Please design the left outer wall of a robot body whose other plates are aluminium, one a year. It carries the outer bearings of two wheel shafts. Measure x from mid-length and height from the floor plate's top.

The floor has edge notches 36.4 mm long and 3 mm deep at x = −220, 0 and 220. The end walls, 3 mm thick, have outer faces 572 mm apart and side notches 3 mm deep, from 29.8 to 80.2 mm high. The lid rests at 137 mm.

The 12 mm shafts pass at x = ±220.5, 41.2 mm high. Each bearing flange is held by two M5 screws in 7 mm spring sleeves, 48 mm apart horizontally, and brings up to 580 N. The holes must line up with those of a second wall once the body is joined.

Behind this wall, motors at x = ±42.7 and the same height have four screws each on a 46 mm circle, at 0, 90, 180 and 270°. A 3 mm key must reach them. To tighten its chain, each motor slides up to 1 mm toward its wheel shaft and 5 mm away from it. The screws' sockets lie 48 mm behind this wall's inner face. On the way, 19 mm before the sockets, the key passes 5.5 mm holes in a sprocket that moves with the motor.

Both neighbours' notches are 3 mm deep, so 3 mm plate ends flush with them. 5052-H32 welds well to the aluminium floor and is laser-cut in one flat piece.

The main panel is 566 × 137 mm and fits between the end walls. Fingers 50 mm high extend it to 572 mm and sit in the end notches. Three 36 mm tabs sit in the floor. The wall thus stands in place before it is welded.

Welding moves the plate, so the bearing holes are drilled afterwards, in line with the second wall. The 7 mm holes take the sleeves without play. If one bearing's two sleeves share 580 N, the plate sees 580 / (2 × 7 × 3) = 14 MPa. The shaft holes are 16 mm, which leaves 2 mm all round.

Eight 9 mm holes face the motor screws. The wall loses little by them, and they give a 3 mm ball-end key, 3.4 mm across its corners, room to tilt wherever a motor stands in its travel. At the full 5 mm the key must lean 5 − 2.8 = 2.2 mm over 48 mm, which is 0.9 mm at the sprocket, whose holes allow 1.05 mm. Holes of 6 mm serve only until a motor has been moved about 4 mm: at 5 mm the key must lean 5 − 1.3 = 3.7 mm, which is 1.5 mm at the sprocket, and it can't reach the screws at 0 and 180°.

CAD program (FreeCAD, mm):

```python
"""Left wall."""

import FreeCAD as App
import Part
from FreeCAD import Vector
import math

PLATE = 3
BOX_L = 572
BOX_H = 140
TAB_L = 36
LONG_TABS = (-220, 0, 220)  # tabs of the long walls in the floor
FINGER_H, FINGER_Z = 50, 30  # the finger of a side wall in an end wall, and its foot above the floor plate
ACCESS_D = 9  # a key reaches the motor screws through them, wherever a motor stands in its travel
WHEEL_D = 152.4
WHEELBASE = 441
SHAFT_HOLE = 16  # in the walls
BEARING_J = 48
DOWEL_D = 7
CHAIN_PITCH = 6.35
LONG_LINKS, SHORT_LINKS = 84, 60  # left and right side
TEETH = 28
GEARBOX_D = 56
MOTOR_PCD = 46
DECK_GAP = 0.8
POST_L = 70
AXLE_Z = WHEEL_D / 2
DECK_Z = AXLE_Z + GEARBOX_D / 2 + DECK_GAP  # just over the gearboxes, which stop it sagging
FLOOR_TOP = DECK_Z - POST_L
WALL_H = BOX_H - PLATE
LINKS = {-1: LONG_LINKS, 1: SHORT_LINKS}  # by side: -1 left, 1 right
CENTRES = {side: (n - TEETH) / 2 * CHAIN_PITCH for side, n in LINKS.items()}  # with a new chain; its slack is set by sliding the motor
MOTOR_X = {side: WHEELBASE / 2 - c for side, c in CENTRES.items()}
PAIR = (-1, 1)
side = -1

axle = AXLE_Z - FLOOR_TOP

wall = Part.makeBox(BOX_L - 2 * PLATE, WALL_H, PLATE, Vector(-BOX_L / 2 + PLATE, 0, 0))
fingers = Part.makeBox(BOX_L, FINGER_H, PLATE, Vector(-BOX_L / 2, FINGER_Z, 0))
tabs = [Part.makeBox(TAB_L, 2 * PLATE, PLATE, Vector(x - TAB_L / 2, -PLATE, 0)) for x in LONG_TABS]
wall = wall.multiFuse([fingers] + tabs).removeSplitter()

holes = []
for s in PAIR:
    x = s * WHEELBASE / 2
    holes.append(Part.makeCylinder(SHAFT_HOLE / 2, PLATE + 2, Vector(x, axle, -1)))
    for t in PAIR:
        holes.append(Part.makeCylinder(DOWEL_D / 2, PLATE + 2, Vector(x + t * BEARING_J / 2, axle, -1)))
    for i in range(4):
        a = math.radians(90 * i)
        pos = Vector(s * MOTOR_X[side] + MOTOR_PCD / 2 * math.cos(a), axle + MOTOR_PCD / 2 * math.sin(a), -1)
        holes.append(Part.makeCylinder(ACCESS_D / 2, PLATE + 2, pos))

result = wall.cut(holes)
Part.show(result)
```
